The left foot of a walking robot needs a housing for its ankle roll servo, 20 a year. Take the roll axis as y, pointing back, with x outward and the ankle fork's middle plane at y 0: the servo lies with its output forward, its case 20 mm high from x -10.35 to 30.35 and from y 15.2 forward, its 2.5 mm lugs spanning 54 mm with their rear faces at y -11.8 and a rib on each front face, 2 mm high at the case and tapering to nothing 5 mm out, and its lead leaving the inner end at y 11.2. A bush of 8.8 mm with an M3 screw stands at the back on the roll axis with its foot at y 20, the fork leaves room from y -24.5 to 21, a lid and a flat sole are screwed on above and below at x -15.25 and 36.75, y -18.5 and 17, and a landing brings 60 N through the sole and up to 50 N onto the bush.

The servo should drop in from above and be held without screws of its own, so this is an open-topped PLA box printed on its floor. Slots 0.2 mm clear take case and lugs. The lugs stop the servo from moving fore and aft, with 8 mm of wall in front of them, thinning to 6 mm next to the case, where their ribs slide down. The cavity is exactly 20 mm high, so the lid closes on the case.

The box is 60.5 x 43.3 x 22.4 mm. Its back ends at y 20.8, just inside the fork's room. That wall has a 0.8 mm seat for the bush and a 4 mm brass insert behind it.

The floor is 2.4 mm. The sole's screws get pilots 10 mm deep from below and the lid's get 8 mm from above, in the same four columns, with 4.4 mm left between them. A 4.4 mm slot through the inner wall lets the lead drop in with the servo. Pockets beside the case save plastic.

CAD program (build123d, mm):

```python
"""Left foot box."""

import math
from functools import cache
from build123d import *

PLAY = 0.2  # on each side of a servo or round horn, and across a peg, in a printed seat
LEAD_IN = 0.4
SERVO_L, SERVO_MID, SERVO_HALF = 40.7, 10, 10
SERVO_NEAR, SERVO_FAR = SERVO_L / 2 - SERVO_MID, SERVO_L / 2 + SERVO_MID
LUG_Z = 27
LUG_T = 2.5
LUG_SPAN = 54
LUG_OUT = (LUG_SPAN - SERVO_L) / 2
LUG_RIB = (5, 1.5, 2)
GROMMET_Z = 4
PILOT = {1.7: 1.3, 2: 1.6, 2.2: 1.7, 2.9: 2.3, 3: 2.3}
CLEAR = {2: 2.4, 2.2: 2.5, 2.5: 2.9, 2.9: 3.3, 3: 3.4}
PILOT_DEPTH = 9
INSERT_L = 4
FORK_MID = 15.2
IDLER_T = 5.6
SEAT_D, SEAT_DEPTH = 8.9, 0.8  # the seat that centres a bush and takes its side load
FOOT_IN = 19.5
FOOT_OUT = 41
FOOT_FRONT = 22.5
FOOT_FLOOR = 2.4
FOOT_R = 3
FOOT_BACK, FOOT_MID = FORK_MID + IDLER_T, (FOOT_OUT - FOOT_IN) / 2
FOOT_SCREWS = [(FOOT_MID + x, y) for x in (-26, 26) for y in (-18.5, 17)]
CUT = Mode.SUBTRACT


def at_y(y):
    """A sketch plane with coordinates (x, z); it faces -y."""
    return Plane.XZ.offset(-y)


def at_z(z):
    return Plane.XY.offset(z)


def span(u0, u1, v0, v1, r=0, mode=Mode.ADD):
    """A rectangle between limits, in the open sketch."""
    with Locations(((u0 + u1) / 2, (v0 + v1) / 2)):
        size = abs(u1 - u0), abs(v1 - v0)
        RectangleRounded(*size, r, mode=mode) if r else Rectangle(*size, mode=mode)


def block(x0, x1, y0, y1, z0, z1, mode=Mode.ADD):
    """A block between limits, in the open part."""
    with Locations(((x0 + x1) / 2, (y0 + y1) / 2, (z0 + z1) / 2)):
        Box(abs(x1 - x0), abs(y1 - y0), abs(z1 - z0), mode=mode)


def rounds(plane, points, d, length, mode=Mode.ADD):
    """Round bosses from a plane, along its normal if length is positive."""
    with Locations(plane.offset(length / 2)), Locations(*points):
        Cylinder(d / 2, abs(length), mode=mode)


def holes(plane, points, d, depth, mouth=0):
    """Holes from a plane, along its normal if depth is positive; mouth: the diameter of a 90 degree countersink."""
    rounds(plane, points, d, depth, CUT)
    if mouth:
        h = (mouth - d) / 2
        with Locations(plane.offset(math.copysign(h / 2, depth))), Locations(*points):
            Cone(*((mouth / 2, d / 2) if depth > 0 else (d / 2, mouth / 2)), h, mode=CUT)


def pilots(plane, points, screw, depth):
    holes(plane, points, PILOT[screw], depth)


def insert_holes(plane, points, thread, depth):
    holes(plane, points, thread + 1, depth, thread + 1.6)


def pivot_seats(face, points, way):
    """In a wall IDLER_T thick: the bush's seat, the insert's hole with a shoulder to stop on, and room for the screw's tip."""
    holes(face, points, SEAT_D, way * SEAT_DEPTH, SEAT_D + LEAD_IN)
    insert_holes(face.offset(way * SEAT_DEPTH), points, 3, way * INSERT_L)
    holes(face, points, CLEAR[3], way * IDLER_T)


def foot_outline():
    with BuildSketch() as outline:
        span(-FOOT_IN, FOOT_OUT, -FOOT_FRONT, FOOT_BACK, FOOT_R)
    return outline.sketch


@cache
def make_left_foot_box():
    """Holds the ankle roll servo by its case and lugs. The roll axis is y."""
    bottom, lug = -SERVO_HALF - FOOT_FLOOR, FORK_MID - LUG_Z
    with BuildPart() as box:
        extrude(at_z(bottom) * foot_outline(), amount=SERVO_HALF - bottom)
        with BuildSketch(at_z(-SERVO_HALF)):
            span(-SERVO_NEAR - PLAY, SERVO_FAR + PLAY, -FOOT_FRONT, FORK_MID + PLAY)
            span(-SERVO_NEAR - LUG_OUT - PLAY, SERVO_FAR + LUG_OUT + PLAY, lug - LUG_T - PLAY, lug + PLAY)
            near, far, face = -SERVO_NEAR - PLAY, SERVO_FAR + PLAY, lug - LUG_T - PLAY  # the lugs' ribs slide down in these
            Polygon((near - LUG_RIB[0], face), (near, face - LUG_RIB[2]), (far, face - LUG_RIB[2]), (far + LUG_RIB[0], face), align=None)
        extrude(amount=2 * SERVO_HALF, mode=CUT)
        chamfer(box.edges().group_by(Axis.Z)[-1].filter_by(lambda e: e.center().Y > 1 - FOOT_FRONT and -FOOT_IN + 2 < e.center().X < FOOT_OUT - 2 and e.center().Y < FORK_MID + 1), LEAD_IN)
        block(-FOOT_IN, -SERVO_NEAR, FORK_MID - GROMMET_Z - 2.2, FORK_MID - GROMMET_Z + 2.2, -4, SERVO_HALF, CUT)  # the lead's way
        with BuildSketch(at_z(SERVO_HALF)):  # pockets
            span(SERVO_FAR + PLAY + 2, FOOT_OUT - 2, lug + 3, FOOT_SCREWS[1][1] - 4.5, 1.5)
            span(2 - FOOT_IN, -SERVO_NEAR - PLAY - 2, lug + 3, FORK_MID - GROMMET_Z - 4.5, 1.5)
        extrude(amount=-2 * SERVO_HALF, mode=CUT)
        pivot_seats(at_y(FOOT_BACK), [(0, 0)], 1)
        pilots(at_z(SERVO_HALF), FOOT_SCREWS, 2, -8)
        pilots(at_z(bottom), FOOT_SCREWS, 3, PILOT_DEPTH + 1)
    return box.part


result = make_left_foot_box()
```
